This is the backbone of a cucumber-picking hand that joins wrist, scissors and camera. Origin on the tilt axis; x toward the fruit, z up.

- Tilt servo: its two horns' outer faces are 38 mm apart, each with four M2.5 threads on a 13 mm circle.
- A servo box, 49 mm wide, hangs below z -26, with screws at x 39 and 115, 18.5 either side.
- Scissors pivot at x 122 on a 5 mm shoulder screw with a 9 mm head. The fixed blade, 1.5 thick, must not turn. A 22.5 mm pinion turns at x 64.5, just under z -26; its screw heads stand up to z -24.
- Stalks of 4 to 6 mm must reach the blades, at x 153. Main stems of 10 mm or more must not.
- Camera, 42 mm square: back at x 74, centre z 4, two M3 screws 20 apart, cable plug 12.4 x 6.5 below them, centred at z -7.
- A hood with 2 mm walls, 49 wide outside, covers the camera from x 34 to 100. A 2.9 mm tapping screw holds it on each side, at x 70, z -10.
- Load 0.5 kg at x 153. Wet leaves; 30 a year.

Fork, deck, camera stand and guard fingers all have to hold their places relative to the blades, so I make them one piece. Milling it would mean many set-ups, and a mould doesn't pay at 30 a year. PA12 printed from powder is light, tough and indifferent to wet leaves.

An 8 mm deck carries everything. Behind it two cheeks, 5.5 mm thick, bolt to the servo's horns. The load puts only 0.5 x 9.81 x 0.153 = 0.75 N m on them.

In front the deck splits into two fingers. Their mouth narrows from 24 mm at the tips to a throat of 8 mm, which a 6 mm stalk passes and a 10 mm stem can't. Behind the throat the slot widens to 16 mm, where the blades close. The tips thin down to slip between leaves.

A pocket 1 mm deep in the underside keeps the fixed blade from turning, and a round recess, 3 mm deep, clears the pinion's screw heads. The camera stand is 8 mm thick, with a 14 x 8 mm window for the plug. The window is centred on the plug, at z -7, which leaves 0.75 mm above and below it. With its centre 1 mm lower the window would end at z -4, and the plug, which reaches z -3.75, would foul the top edge by 0.25 mm.

The part in FreeCAD (millimetres):

```python
"""Hand body. Fork, deck, camera stand and the two fingers that keep the main stem out of the blades."""

import math
import FreeCAD as App
import Part
from FreeCAD import Vector

UP = (0, 0, 1)
LEFT = (-1, 0, 0)
SIDES = (-1, 1)
XY = App.Placement()
XZ = App.Placement(Vector(), App.Rotation(Vector(1, 0, 0), 90))
YZ = App.Placement(Vector(), App.Rotation(Vector(1, 1, 1), 120))
CLEAR = {2: 2.4, 2.5: 2.9, 3: 3.4, 4: 4.5, 5: 5.5, 6: 6.6, 8: 9}  # ISO 273 medium clearance holes
SINK = {2: 4.4, 2.5: 5, 3: 6.5, 4: 7.5, 5: 9.5}  # counterbores for socket screws
SEAM = 0.2
SERVO = (46.5, 28.5, 34)
HORN_T = 2
HORN_PCD = 13
HAND_W, HAND_DECK, HAND_TIP, MOUTH, FORK_R, FORK_T, FORK_SINK, STAND_T = 49, (-26, -18), 188, 16, 13, 5.5, 1.5, 8
THROAT, THROAT_U = 8, (170, 174)  # passes a stalk of 4 to 6, and not the main stem
BOX_SCREWS = [(u, s * 18.5) for u in (39, 115) for s in SIDES]
HOOD_U = (34, 100)
HOOD_WALL = 2
CAMERA_U = 74
CAMERA_Z = 4
CAMERA_HOLES = 20
HOOD_SCREW = (70, -10)
HOOD_GROMMET = (50, -7)
PLUG_WINDOW = (14, 8)
MODULE = 1.25
GEAR_TEETH = 16
SECTOR_TEETH = 76
BLADE_U = 122
BLADE_T = 1.5
BLADE_L = 48
BLADE_W = 9
BLADE_EDGE = 14
BLADE_LAP = 0.8
BLADE_TAIL = 30
BLADE_SWING = 22.5
BLADE_SUNK = 1
BLADE_PIVOT = (5, 10)
WAVE_GAP = 0.7
CUTTER_U = BLADE_U - MODULE * (GEAR_TEETH + SECTOR_TEETH) / 2


def about(size, middle=0):
    return middle - size / 2, middle + size / 2


def polar(r, angle):
    return r * math.cos(math.radians(angle)), r * math.sin(math.radians(angle))


def ring(pcd, count, z, start=0):
    return [(*polar(pcd / 2, start + 360 * k / count), z) for k in range(count)]


def lifted(spots, z):
    return [(x, y, z) for x, y in spots]


def polygon(points, z=0):
    corners = [Vector(x, y, z) for x, y in points]
    return Part.Face(Part.makePolygon(corners + corners[:1]))


def block(xs, ys, zs, r=0, plane=XY):
    """A box between limits on a plane, its upright edges rounded by r."""
    return prism([(xs[0], ys[0]), (xs[1], ys[0]), (xs[1], ys[1]), (xs[0], ys[1])], zs, r, plane)


def prism(points, zs, r=0, plane=XY):
    """A polygon extruded between two heights, its corners rounded by r."""
    solid = polygon(points, zs[0]).extrude(Vector(0, 0, zs[1] - zs[0]))
    if r:
        upright = [e for e in solid.Edges if abs(e.Vertexes[0].Z - e.Vertexes[-1].Z) > 1e-6]
        solid = solid.makeFillet(r, upright)
    return solid.transformed(plane.toMatrix())


def bosses(d, spots, way, length):
    return [Part.makeCylinder(d / 2, length, Vector(*spot), Vector(*way)) for spot in spots]


def sunk(d, spots, way, sink, depth):
    """Counterbored holes for socket screws."""
    return bosses(CLEAR[d], spots, way, depth) + bosses(SINK[d], spots, way, sink)


BLADE_Z = HAND_DECK[0] + BLADE_SUNK - BLADE_T
PIVOT_Z = BLADE_Z - BLADE_T - WAVE_GAP
FIXED_BLADE = [(-BLADE_TAIL, -7), (BLADE_EDGE, -BLADE_W), (BLADE_L - 8, -BLADE_W + 2), (BLADE_L, -2), (BLADE_L, BLADE_LAP), (BLADE_EDGE, BLADE_LAP), (6, 7), (-BLADE_TAIL, 7)]

low, top = HAND_DECK
half, inside = HAND_W / 2, SERVO[2] / 2 + HORN_T

side = [(22, half), (BLADE_U + 14, half), (HAND_TIP - 20, half - 3), (HAND_TIP, MOUTH / 2 + 7), (HAND_TIP, MOUTH / 2 + 4),
        (THROAT_U[1], THROAT / 2), (THROAT_U[0], THROAT / 2), (THROAT_U[0] - 6, MOUTH / 2), (BLADE_U + 22, MOUTH / 2), (BLADE_U + 16, 3)]
part = prism(side + [(u, -v) for u, v in reversed(side)], HAND_DECK, 1.2)
part = part.cut(prism([(HAND_TIP - 34, top), (HAND_TIP + 1, low + 2.5), (HAND_TIP + 1, top)], about(HAND_W), plane=XZ))

fork = [polar(FORK_R, 62), polar(FORK_R, -122), (23, low), (HOOD_U[0] - SEAM, low), (HOOD_U[0] - SEAM, -3)]
for s in SIDES:
    cheek = prism(fork, sorted((s * inside, s * (inside + FORK_T))), plane=XZ)
    cheek = cheek.fuse(bosses(2 * FORK_R, [(0, s * inside, 0)], (0, s, 0), FORK_T)).removeSplitter()
    part = part.fuse(cheek).removeSplitter()
for s in SIDES:
    part = part.cut(sunk(2.5, [(u, s * half, z) for u, z, _ in ring(HORN_PCD, 4, 0, 45)], (0, -s, 0), FORK_SINK, FORK_T))

part = part.fuse(block((23, HOOD_U[0] - SEAM), about(2 * inside), (top, -6))).removeSplitter()
part = part.fuse(block((CAMERA_U - STAND_T, CAMERA_U), about(HAND_W - 2 * HOOD_WALL - 0.2), (top, CAMERA_Z + 8))).removeSplitter()
part = part.cut(bosses(CLEAR[3], [(CAMERA_U, s * CAMERA_HOLES / 2, CAMERA_Z) for s in SIDES], LEFT, STAND_T))
part = part.cut(block(about(PLUG_WINDOW[0]), about(PLUG_WINDOW[1], HOOD_GROMMET[1]), (CAMERA_U - STAND_T, CAMERA_U), 2, YZ))  # for the camera's USB-C plug, 12.4 x 6.5
for s in SIDES:
    part = part.cut(bosses(2.2, [(HOOD_SCREW[0], s * half, HOOD_SCREW[1])], (0, -s, 0), 11))

# the fixed blade stands proud of its pocket
pocket = polygon(FIXED_BLADE).makeOffset2D(0.25, join=2).extrude(Vector(0, 0, BLADE_SUNK))
seat = App.Placement(Vector(BLADE_U, 0, low), App.Rotation(Vector(0, 0, 1), -BLADE_SWING / 2))
part = part.cut(pocket.transformed(seat.toMatrix()))
part = part.cut(bosses(MODULE * (GEAR_TEETH + 2) + 2, [(CUTTER_U, 0, low)], UP, 3))  # room for the pinion and its screws
part = part.cut(bosses(BLADE_PIVOT[0] + 0.2, [(BLADE_U, 0, low)], UP, top - low))
part = part.cut(bosses(10, [(BLADE_U, 0, PIVOT_Z + BLADE_PIVOT[1])], UP, top - low))
part = part.cut(bosses(3.2, lifted(BOX_SCREWS, low), UP, top - low))

result = part.removeSplitter()
Part.show(result)
```
